This side frame carries half of a robot's 6.3 kN deck lift; 200 are needed a year. From the front shaft's axis, x to the tail and z up, it holds shaft bearings of 62 x 20 mm at (0, 0) and (370, 0), their outer ends 19 mm from the inner face; a crank housing with an 80 mm spigot and six M6 screws on a 93 circle at (158, 4); cross bars with 18 mm spigots, each held by an M10 screw from outside, at (220, 50) and (300, 50); a 16 mm shoulder screw with M12 thread from outside at (60, -28); a 16 mm pin at (486, 24); and two upright rods with 14 mm feet at x = 70 and 450, seated at z = 44. Crank and front shaft are pushed apart with 9.7 kN. An 80 mm square motor passes through at (260, -21). Arms and levers leave 30 mm of thickness, and z may run from -63 to 103.

The shaft and crank positions decide how the lift runs, so I want them bored in one clamping. The cheek is cut from 25 mm tooling plate in 6061-T6, with its bearing and crank bores made from the inner face. The plate leaves play in the 30 mm gap, and 5.5 mm of wall each side of the rods' holes.

The bearings sit 19 deep against a 6 mm lip. The shoulder screw gets a 16 mm seat, 7 deep, from outside, and its thread in the remaining 18.

The outline rises over the motor in an arch, with 9 mm of air above it and 6 in front. At the crank's bore 16 mm of plate remain below and 28 above: 1,100 mm2, so the 9.7 kN gives about 9 MPa, before bending and the screw holes are counted. The rods' feet are pressed in 32 deep, which holds them upright.

CAD program (FreeCAD, mm):

```python
"""Left cheek. The front shaft's axis, from which the brief measures, lies at x = -260, z = 96 here; the inner face is y = 0, and the plate reaches to y = -25."""

import math
import FreeCAD as App
import Part
from FreeCAD import Vector

Y = Vector(0, 1, 0)
Z = Vector(0, 0, 1)
SIDES = (-1, 1)  # left, right
CLEAR = {3: 3.4, 4: 4.5, 5: 5.5, 6: 6.6, 8: 9, 10: 11}
LEAD = 0.5  # lead-in chamfers
SHAFT_X = (-260, 110)
SHAFT_Z = 96
LEVER_Y = 177
CHEEK_Y = 150
CHEEK_T = 25
CHEEK_TOP = 140
BEARING = (35, 62, 20)
SPACER_T = 8
CHEEK_SHAPE = [(-316, 140, 12), (-316, 104, 20), (-276, 47, 40), (-102, 44, 0), (-46, 44, 55), (-46, 124, 12), (62, 124, 12), (62, 52, 44),
               (140, 52, 44), (205, 101, 20), (245, 101, 14), (245, 140, 14), (85, 140, 20), (60, 168, 20), (-135, 168, 20), (-163, 140, 20)]
CRANK_AT = (-102, 100)
GEARBOX_SPIGOT = 80
GEARBOX_PCD = 93
SUPPORT_LINK = 48
PIN_D = 16
SHOULDER_SUNK = 7
BASE_PIVOT, SUPPORT_FOOT = (-200, 68), (226, 72)
TIES = [(-40, 146), (40, 146)]
TIE_SPIGOT = (18, 8)
GUIDE_X = 190
GUIDE_FOOT = 14
GUIDE_SUNK = 32


def polar(radius, angle, centre=(0, 0)):
    return centre[0] + radius * math.cos(math.radians(angle)), centre[1] + radius * math.sin(math.radians(angle))


def circle_of(diameter, count, start=0, centre=(0, 0)):
    return [polar(diameter / 2, start + 360 * k / count, centre) for k in range(count)]


SUPPORT_HEAD = (SUPPORT_FOOT[0], SUPPORT_FOOT[1] + SUPPORT_LINK)


def rounded(corners):
    """A face in the plane y = 0 from corners (x, z, radius)."""
    points, arcs = [Vector(x, 0, z) for x, z, _ in corners], []
    for k, (_, _, radius) in enumerate(corners):
        here = points[k]
        back, ahead = (points[k - 1] - here).normalize(), (points[(k + 1) % len(points)] - here).normalize()
        half = back.getAngle(ahead) / 2
        if radius:
            leg, crown = radius / math.tan(half), radius / math.sin(half) - radius
            arcs.append((here + back * leg, here + (back + ahead).normalize() * crown, here + ahead * leg))
        else:
            arcs.append((here, None, here))
    edges = []
    for (start, middle, end), following in zip(arcs, arcs[1:] + arcs[:1]):
        if middle is not None:
            edges.append(Part.Arc(start, middle, end).toShape())
        edges.append(Part.LineSegment(end, following[0]).toShape())
    return Part.Face(Part.Wire(edges))


def spun(profile):
    """A round solid about z from corners (radius, z)."""
    points = [Vector(r, 0, z) for r, z in profile]
    return Part.Face(Part.makePolygon(points + points[:1])).revolve(Vector(0, 0, 0), Z, 360)


def drill(shape, axis, points, *steps, tip=False, mouth=0, far=0):
    """Holes into the shape from points, against the axis, in steps of (diameter, depth); tip: the drill's point stays; mouth, far: chamfers at the two ends."""
    profile, last = [(0, 0)], 0
    for diameter, depth in steps:
        profile += [(diameter / 2, -last), (diameter / 2, -depth)]
        last = depth
    if mouth:
        profile[1:2] = [(steps[0][0] / 2 + mouth, 0), (steps[0][0] / 2, -mouth)]
    if far:
        profile[-1:] = [(steps[-1][0] / 2, far - last), (steps[-1][0] / 2 + far, -last)]
    cutter = spun(profile + [(0, -last - (steps[-1][0] / 2 / math.tan(math.radians(59)) if tip else 0))])
    turn = App.Rotation(Z, axis)
    return shape.cut([cutter.transformed(App.Placement(point, turn).toMatrix()) for point in points])


def inner(points):
    """Points (x, z) on the inner face."""
    return [Vector(x, 0, z) for x, z in points]


piece = rounded(CHEEK_SHAPE).extrude(Y * -CHEEK_T)
piece = drill(piece, Y, inner([(x, SHAFT_Z) for x in SHAFT_X]), (BEARING[1] - 0.03, LEVER_Y - SPACER_T - CHEEK_Y), (BEARING[1] - 7, CHEEK_T), mouth=LEAD)  # bearing 3007
piece = drill(piece, Y, inner([CRANK_AT]), (GEARBOX_SPIGOT, CHEEK_T), mouth=LEAD)
piece = drill(piece, Y, inner(TIES), TIE_SPIGOT, (CLEAR[10], CHEEK_T), mouth=LEAD)
piece = drill(piece, Y, inner([BASE_PIVOT]), (12, CHEEK_T - SHOULDER_SUNK), (PIN_D, CHEEK_T), far=LEAD)
piece = drill(piece, Y, inner([SUPPORT_HEAD]), (PIN_D, CHEEK_T), far=LEAD)
piece = drill(piece, Y, inner(circle_of(GEARBOX_PCD, 6, 0, CRANK_AT)), (CLEAR[6], CHEEK_T))
piece = drill(piece, Z, [Vector(s * GUIDE_X, -CHEEK_T / 2, CHEEK_TOP) for s in SIDES], (GUIDE_FOOT, GUIDE_SUNK + 1.4), (GUIDE_FOOT - 0.5, GUIDE_SUNK + 1.5), tip=True, mouth=LEAD)

result = piece
Part.show(result)
```
